- Job: the open tub that carries every unit of a pool robot. 40,000 a year.
- Datum: floor, midway between axles; x right, y forward, z up (mm).
- Side frames: four 3.9 screws a side, seats at x ±153; (y, z) = (138, 36), (108, 92), (-60, 26), (-60, 66).
- Shell: 8.6 bosses at (±119, 50), (±118, -58), z 140; screwed from below; a lift pulls with 160 N.
- Motor unit, lowered in: 20.2 noses along x at y 142.4, z 97.9; feet at (±100, 92), (±100, 126), z 35.
- Brush: 84 across, axis y 195.1, z 40.4.
- Battery behind y -122, in a rear housing with 4 mm spigots at x ±101, z 85 and 45; 22 mm cable passage at x -78.5, z 74.
- Basket: underside z 31, port 150 x 46 at y -22.
- Drain flaps: 64 x 28 at (±56, -103).
- Bulkhead: 2.2 lip inside the wall, z 98 to 110; suction pulls it inward.
- At 10 m³/h, suction must press the robot on a wall with 14 N.
- Pool water, knocks.

So many units meet here that one moulding has to place them all. PP takes pool water and knocks, and the volume pays for a tool with three slides.

- The wall is 2.8 mm, drafted 1.4°, with small upright ribs outside.
- A closed lip, 2.2 mm thick at its root, drops from the floor at z 16 to z 6. The narrow slot under it makes the suction.
- Saddles open upward let the motor unit's noses drop in, with 0.4 mm round them.
- Large mouldings scatter, so only the right front shell socket fits closely all round. The left front one is a slot across the robot, and the rear two are opened.
- Holes for the motor unit's feet are 4.8 mm for a 3.5 mm screw, so something else can place that unit first.
- Fourteen inner ribs end in prongs with a lead-in. They stand 0.05 mm behind the bulkhead's lip and stop it from leaving the wall.
- A closed rib round the inlet seals under the basket.

The part in build123d (millimetres):

```python
"""Chassis."""

import math
from functools import cache
from build123d import *

WALL = 2.5
DRAFT = 1
LEAST_DRAFT = 0.6
PLAY = 0.2
LEAD_IN = 0.5
SMALL_SCREW, SCREW, LARGE_SCREW = 2.9, 3.5, 3.9  # thread-forming screws, A4
PILOT = {SMALL_SCREW: 2.3, SCREW: 2.8, LARGE_SCREW: 3.1}
CLEAR = {SMALL_SCREW: 3.2, SCREW: 3.9, LARGE_SCREW: 4.3, 3: 3.2, 4: 4.3}
BOSS = {SMALL_SCREW: 6.4, SCREW: 7.6, LARGE_SCREW: 8.6}
FRONT_AXLE = (167.5, 68)
MODULE = 2
PINION_TEETH, RING_TEETH = 13, 52
MESH = MODULE * (RING_TEETH - PINION_TEETH) / 2
DRIVE_ANGLE, BRUSH_ANGLE = 130, -45
DRIVE_AXIS, BRUSH_AXIS = ((FRONT_AXLE[0] + MESH * math.cos(math.radians(a)), FRONT_AXLE[1] + MESH * math.sin(math.radians(a))) for a in (DRIVE_ANGLE, BRUSH_ANGLE))
BRUSH_R = 42
FRAME_SCREWS = [(138, 36), (108, 92), (-60, 26), (-60, 66)]
FRAME_SEAT = 153
FLOOR_Z, TUB_WALL, TUB_DRAFT = 16, 2.8, 1.4
TUB_HALF, TUB_REAR, TUB_FRONT, TUB_REAR_R, TUB_FRONT_R = 139, -144, 190, 60, 20
RIBS_END, RIB_COUNT, RIB_W, RIB_H = 50, 42, 2.6, 1.3  # on each side
FLARE_SIDE, FLARE_REAR, FLARE_H = 4.6, 7.8, 8
BRUSH_ROOM = BRUSH_R + 3
BAY_Y, BAY = -122, [(-140, -40, 0), (140, -40, 0), (140, 65, 0), (77, 139, 10), (-77, 139, 10), (-140, 65, 0)]  # recess for the battery
INLET_Y, INLET_W, INLET_L, INLET_TOP = -22, 140, 25, 38
LIP_HALF, LIP_Y, LIP_Z, LIP_T = 107, (-84, 80), 6, 2.2  # a closed lip round the inlet: at 10 m3/h the suction inside it presses the robot on a wall with 14 N
POSTS, POST_TOP = [(119, 50), (118, -58)], 140
POST_ROOM = [(0, 0), (1.4, 0), (0.6, 0.6), (1.4, 0.8)]  # added to their sockets and holes in x and y: the first locates the shell, the second is a slot that squares it
DRAIN_X, DRAIN_Y, DRAIN_W, DRAIN_L = 56, -103, 64, 28
PEG_D = 4
SKIRT_EDGE = [(-200, 175, 0), (62, 110.8, 14), (118, 121.5, 120), (180, 146, 24), (212, 118, 20), (240, 100, 0)]  # y, z, radius
HOUSING_POSTS = [(101, 85), (101, 45)]
SPIGOT_D, SPIGOT_ROOM = 4, [(1.2, 0), (1.2, 0.4)]  # added to the posts' holes in x and z: the upper slots set the housing's height, and the side frames centre it
CASE_GLAND = (-78.5, 74)
GLAND_PASS = 22
BOX_FEET, FOOT_Z = [(100, 92), (100, 126)], 35
NOSE_D = 20.2
BULKHEAD_T = 2.2
BULKHEAD_FOOT = 110
SEAM = 0.4
LAND_GAP = 0.1  # below its foot the bulkhead's skirt thins to a lip, which lies along the chassis's wall down to the drive's axis
KEEPERS_Y, KEEPERS_X = (-82, -32, 18, 68, 118), (-75, -25, 25, 75)  # ribs in the chassis's sides and front hold that lip to the wall against the pump's suction
KEEPER_T, KEEPER_W, KEEPER_GRIP, KEEPER_LEAD, KEEPER_PLAY = 1.4, 5, 4, 3, 0.05
BASKET_HALF = (90, 70)
BASKET_Z = (34, 159.5)
BASKET_TAPER = 4
DOOR_Z = 31
CHIMNEY = (150, 46)
SIDE, BACK = Plane.YZ, Plane.XZ  # sketches of y and z, along +x; sketches of x and z, along -y
UP = (0, 0, 1)
DOWN = (0, 0, -1)
LEFT = (-1, 0, 0)
AHEAD = (0, 1, 0)


def tan(degrees):
    return math.tan(math.radians(degrees))


def polar(radius, degrees, centre=(0, 0)):
    return (centre[0] + radius * math.cos(math.radians(degrees)), centre[1] + radius * math.sin(math.radians(degrees)))


def both(places):
    """Each place and its twin on the left."""
    return [(side * x, *rest) for x, *rest in places for side in (1, -1)]


def rect(x0, x1, y0, y1, r=0):
    return [(x0, y0, r), (x1, y0, r), (x1, y1, r), (x0, y1, r)]


def centred(width, length, r=0, at=(0, 0)):
    return rect(at[0] - width / 2, at[0] + width / 2, at[1] - length / 2, at[1] + length / 2, r)


def outline(corners, grow=0):
    """A closed wire through corners (u, v, radius), anticlockwise, moved outward by grow."""
    spots, arcs = [Vector(u, v) for u, v, _ in corners], []
    for k, (_, _, r) in enumerate(corners):
        a, b = (spots[k] - spots[k - 1]).normalized(), (spots[(k + 1) % len(spots)] - spots[k]).normalized()
        turn = math.atan2(a.cross(b).Z, a.dot(b))
        tip = spots[k] + Vector(a.Y + b.Y, -a.X - b.X) * (grow / (1 + a.dot(b)))
        r = r and max(r + grow * math.copysign(1, turn), 0.3)
        reach = r * math.tan(abs(turn) / 2)
        arcs.append((tip - a * reach, tip + (b - a).normalized() * (r / math.cos(turn / 2) - r), tip + b * reach) if r else (tip,))
    edges = []
    for before, arc in zip(arcs[-1:] + arcs, arcs):
        edges += [Edge.make_line(before[-1], arc[0])] + ([Edge.make_three_point_arc(*arc)] if len(arc) > 1 else [])
    return Wire(edges)


def stack(sections, plane=Plane.XY):
    """A ruled solid through (wire, height) sections."""
    return Solid.make_loft([plane.offset(height).location * wire for wire, height in sections], ruled=True)


def prism(corners, start, end, draft=0, grow=0, plane=Plane.XY):
    """The outline at start, drawn to end and narrowing by draft on its way."""
    if not draft:
        return Solid.extrude(plane.offset(start).location * Face(outline(corners, grow)), plane.z_dir * (end - start))
    return stack([(outline(corners, grow), start), (outline(corners, grow - abs(end - start) * tan(draft)), end)], plane)


def across(corners, half=300, grow=0):
    """A side view, drawn across the robot."""
    return prism(corners, -half, half, grow=grow, plane=SIDE)


def peg(at, way, d, length, draft=DRAFT):
    """A round boss or hole, d across where it starts, narrowing by draft."""
    if not draft:
        return Solid.make_cylinder(d / 2, length, Plane(at, z_dir=way))
    return Solid.make_cone(d / 2, d / 2 - length * tan(draft), length, Plane(at, z_dir=way))


def opened_hole(plane, at, d, room, start, end, draft=0):
    """A hole that is wider than d by room along each of the plane's axes: a slot, where the two differ."""
    length, width = d + room[0], d + room[1]
    if length == width:
        return peg(plane.from_local_coords((*at, start)), plane.z_dir * math.copysign(1, end - start), width, abs(end - start), draft)
    return prism(centred(length, width, width / 2 - 0.1, at), start, end, draft, plane=plane)


def pilot(at, way, screw, depth):
    """The cored hole of a thread-forming screw, with its lead-in."""
    r = PILOT[screw] / 2
    return turned([(0, -LEAD_IN), (r + LEAD_IN, -LEAD_IN), (r + LEAD_IN, 0), (r, LEAD_IN), (r - (depth - LEAD_IN) * tan(LEAST_DRAFT), depth), (0, depth)], Plane(at, z_dir=way))


def turned(profile, plane=Plane.XY):
    """A solid of revolution through (radius, height) corners."""
    return plane.location * Solid.revolve(Face(Wire.make_polygon([(r, 0, z) for r, z in profile])), 360, Axis.Z)


def tub_spot(s, z, out):
    """The point of the chassis wall at height z, s along it from the middle of the rear, and out from its outer face."""
    straight, bend = TUB_HALF - TUB_REAR_R, TUB_REAR_R * math.pi / 2
    turn = min(max(s - straight, 0), bend) / TUB_REAR_R
    x = min(s, straight) + TUB_REAR_R * math.sin(turn)
    y = TUB_REAR + TUB_REAR_R * (1 - math.cos(turn)) + max(s - straight - bend, 0)
    (y0, z0, _), (y1, z1, _) = SKIRT_EDGE[:2]
    rim = z0 + (z1 - z0) * (y - y0) / (y1 - y0)
    flare = (FLARE_SIDE + (FLARE_REAR - FLARE_SIDE) * math.cos(turn)) * min((RIBS_END - y) / 60, 1)
    out += (z - FLOOR_Z) * tan(TUB_DRAFT) + flare * math.log1p(math.exp((z - rim) / FLARE_H + 1))
    return Vector(x + out * math.sin(turn), y - out * math.cos(turn), z)


def tub_section(z, out, ribbed):
    run = TUB_HALF - TUB_REAR_R + TUB_REAR_R * math.pi / 2 + RIBS_END - TUB_REAR - TUB_REAR_R
    steps = [(run * (k + 0.5) / RIB_COUNT + u * RIB_W / 2, out + RIB_H * (not u)) for k in range(RIB_COUNT) for u in (-1, 0, 1)] if ribbed else [(run * (k + 0.5) / 20, out) for k in range(20)]
    right = [tub_spot(s, z, o) for s, o in [*steps, (run, out)]]
    spots = [Vector(-p.X, p.Y, z) for p in reversed(right)] + right
    rear = Wire.make_polygon(spots, close=False).edges() if ribbed else [Edge.make_spline(spots, parameters=[-20, *(k - 19.5 for k in range(40)), 20])]
    half, y = right[-1].X, TUB_FRONT - TUB_FRONT_R
    r, x = half - TUB_HALF + TUB_FRONT_R, TUB_HALF - TUB_FRONT_R
    front = [Edge.make_line(right[-1], (half, y, z)), Edge.make_three_point_arc(*((*polar(r, a, (x, y)), z) for a in (0, 45, 90))), Edge.make_line((x, y + r, z), (-x, y + r, z)),
             Edge.make_three_point_arc(*((*polar(r, a, (-x, y)), z) for a in (90, 135, 180))), Edge.make_line((-half, y, z), spots[0])]
    return Wire([*rear, *front])


@cache
def tub_body(out=0, low=FLOOR_Z, ribbed=False):
    """The chassis as a solid, out from its outer face: it flares under the shell's skirt."""
    return Solid.make_loft([tub_section(low + (176 - low) * k / 13, out, ribbed) for k in range(14)])


def over_rim(drop=0):
    """All that lies above the chassis's rim, which stands just inside the skirt."""
    return across([(-200, 177 - drop, 0), (58, 114.5 - drop, 0), (150, 140 - drop, 0), (260, 140 - drop, 0), (260, 300, 0), (-200, 300, 0)])


def brush_room(grow=0):
    y, z = BRUSH_AXIS
    return across([(y - BRUSH_ROOM - 2.5, -40, 0), (300, -40, 0), (300, z + BRUSH_ROOM, 0), (y - BRUSH_ROOM, z + BRUSH_ROOM, BRUSH_ROOM)], grow=grow)


def battery_bay(grow=0):
    return prism(BAY, -BAY_Y - grow, 230, -DRAFT, grow, BACK)


def tub_hollows(grow=0):
    """What is cored from below: the shell's posts, the motor unit's posts and the inlet."""
    posts = [peg((x, y, FLOOR_Z - 1), UP, 14 + 2 * grow, POST_TOP - WALL - FLOOR_Z + 1 + grow * 2.2, LEAST_DRAFT + 0.2) for x, y in both(POSTS)]
    feet = [peg((x, y, FLOOR_Z - 1), UP, 10 + 2 * grow, FOOT_Z - WALL - FLOOR_Z + 1 + grow) for x, y in both(BOX_FEET)]
    return [*posts, *feet, prism(centred(INLET_W, INLET_L, 4, (0, INLET_Y)), FLOOR_Z - 1, INLET_TOP + (not grow), 3, grow)]


def bay_inside_y(z):
    return BAY_Y + 3.6 - (z - FLOOR_Z) * tan(LEAST_DRAFT)


def bay_wall():
    return prism(BAY, -BAY_Y - 5, 230, -DRAFT, TUB_WALL, BACK) & across([(-240, 0, 0), (bay_inside_y(0), 0, 0), (bay_inside_y(150), 150, 0), (-240, 150, 0)])


def basket_ribs():
    """They guide the basket to its place, and a closed one round the inlet seals under its door."""
    seat = centred(*CHIMNEY, 5, (0, INLET_Y))
    ribs, steps = [prism(seat, DOOR_Z, FLOOR_Z, -LEAST_DRAFT, 1.2) - prism(seat, DOOR_Z, FLOOR_Z, LEAST_DRAFT, -0.8)], [(-12, FLOOR_Z), (10, FLOOR_Z), (6, DOOR_Z + 12), (3, DOOR_Z + 12), (0, DOOR_Z), (-11, DOOR_Z)]
    for k in range(4):
        edge = BASKET_HALF[1 - k % 2] - (BASKET_Z[1] - BASKET_Z[0]) * tan(BASKET_TAPER) + 0.6
        rib = across([(edge + u, z, 0) for u, z in steps]) & prism(centred(2.2, 300), FLOOR_Z, DOOR_Z + 13, LEAST_DRAFT)
        ribs += [Pos(0, INLET_Y) * Rot(0, 0, 90 * k) * Pos(x, 0) * rib for x in (-38, 38)]
    return ribs


def lip_keepers():
    """Ribs up the inside of the walls; each ends in a prong, with a lead-in, that stands behind the bulkhead's lip."""
    top, lip, behind = BULKHEAD_FOOT, DRIVE_AXIS[1], -TUB_WALL - LAND_GAP - BULKHEAD_T - KEEPER_PLAY
    lean = lambda z: (top - z) * tan(LEAST_DRAFT)
    steps = [(-KEEPER_W - lean(FLOOR_Z), FLOOR_Z), (TUB_WALL, FLOOR_Z), (TUB_WALL, lip - 1), *((lean(z), z) for z in (lip - 1, lip + KEEPER_GRIP)), (-KEEPER_LEAD, top), (-KEEPER_W, top)]
    rib = across([(u, z, 0) for u, z in steps]) & prism(centred(KEEPER_T, 300), top + 1, FLOOR_Z, -LEAST_DRAFT)
    abeam = TUB_HALF - TUB_REAR - TUB_REAR_R * (2 - math.pi / 2)  # the way along the wall to y = 0
    flanks = [(tub_spot(abeam + min(y, RIBS_END), top, behind).X, y) for y in KEEPERS_Y]
    front = TUB_FRONT + (top - FLOOR_Z) * tan(TUB_DRAFT) + behind
    return [Pos(x, y) * Rot(0, 0, math.copysign(90, -x)) * rib for x, y in both(flanks)] + [Pos(x, front) * rib for x in KEEPERS_X]


def tub_pins():
    """Holes through the right wall, and through the wall of the battery's recess."""
    side = [pilot((FRAME_SEAT, y, z), LEFT, LARGE_SCREW, 20) for y, z in FRAME_SCREWS]
    slots = [opened_hole(BACK, spot, SPIGOT_D + PLAY, room, 1 - BAY_Y, -6 - BAY_Y) for post, room in zip(HOUSING_POSTS, SPIGOT_ROOM) for spot in both([post])]
    return side, [*slots, peg((CASE_GLAND[0], BAY_Y - 1, CASE_GLAND[1]), AHEAD, GLAND_PASS, 7)]


def nose_saddles():
    """The slots down which the motor box's noses go."""
    (y, z), r = DRIVE_AXIS, NOSE_D / 2 + SEAM
    return across([(y - r + 0.2, z - r, r - 0.3), (y + r - 0.2, z - r, r - 0.3), (y + r + 1.2, 160, 0), (y - r - 1.2, 160, 0)])


def drain_pegs(x):
    return [(x + u * (DRAIN_W / 2 - 9), DRAIN_Y + DRAIN_L / 2 - 5.5) for u in (-1, 0, 1)]


def post_socket(spot, room):
    """The socket of one of the shell's bosses, with its lead-in and the hole of its screw."""
    d = BOSS[LARGE_SCREW] + 2 * PLAY
    return [opened_hole(Plane.XY, spot, size, room, POST_TOP + start, POST_TOP + end, draft) for size, start, end, draft in ((CLEAR[LARGE_SCREW], -3, 0, 0), (d, 0, 3.2, -2), (d, 2.3, 3.2, -40))]


inner_floor = FLOOR_Z + TUB_WALL
(side_holes, rear_holes), lip = tub_pins(), rect(-LIP_HALF, LIP_HALF, *LIP_Y, 16)
posts = [peg((x, y, 100), UP, 24, 50, 0) for x, y in both(POSTS)]
with BuildPart() as room:
    add(tub_body(-TUB_WALL, inner_floor))
    add([brush_room(TUB_WALL), bay_wall(), *tub_hollows(WALL), *basket_ribs(), *lip_keepers()], mode=Mode.SUBTRACT)
with BuildPart() as chassis:
    add(tub_body(ribbed=True))
    add([over_rim() - posts, brush_room(), battery_bay()], mode=Mode.SUBTRACT)
    # bosses for the side frames, the lip round the inlet, the sprue's stub and pegs for the drain flaps
    add([peg((side * FRAME_SEAT, y, z), (-side, 0, 0), BOSS[LARGE_SCREW], 15, -DRAFT) for y, z in FRAME_SCREWS for side in (1, -1)]
        + [prism(lip, FLOOR_Z + 1, LIP_Z, 2, LIP_T / 2) - prism(lip, FLOOR_Z + 1, LIP_Z, -2, -LIP_T / 2)]
        + [peg((0, INLET_Y + 34, FLOOR_Z + 1), DOWN, 5, FLOOR_Z + 1 - LIP_Z, 2)]
        + [peg((x, y, FLOOR_Z + 1), DOWN, PEG_D, 5, 0) for side in (1, -1) for x, y in drain_pegs(side * DRAIN_X)])
    add(room.part, mode=Mode.SUBTRACT)
    add(tub_hollows(), mode=Mode.SUBTRACT)
    add([nose_saddles(), *side_holes, *(hole.mirror(SIDE) for hole in side_holes), *rear_holes]
        + [hollow for spot, more in zip(both(POSTS), POST_ROOM) for hollow in post_socket(spot, more)]
        + [peg((x, y, FOOT_Z + 1), DOWN, SCREW + 1.3, 5, 0) for x, y in both(BOX_FEET)]  # wide, so that the side frames place the box before its feet are screwed down
        + [prism(centred(15, 11, 2, (side * DRAIN_X + u * 19, DRAIN_Y - 4)), FLOOR_Z - 1, inner_floor + 1) for side in (1, -1) for u in (-1, 0, 1)], mode=Mode.SUBTRACT)

result = chassis.part
```
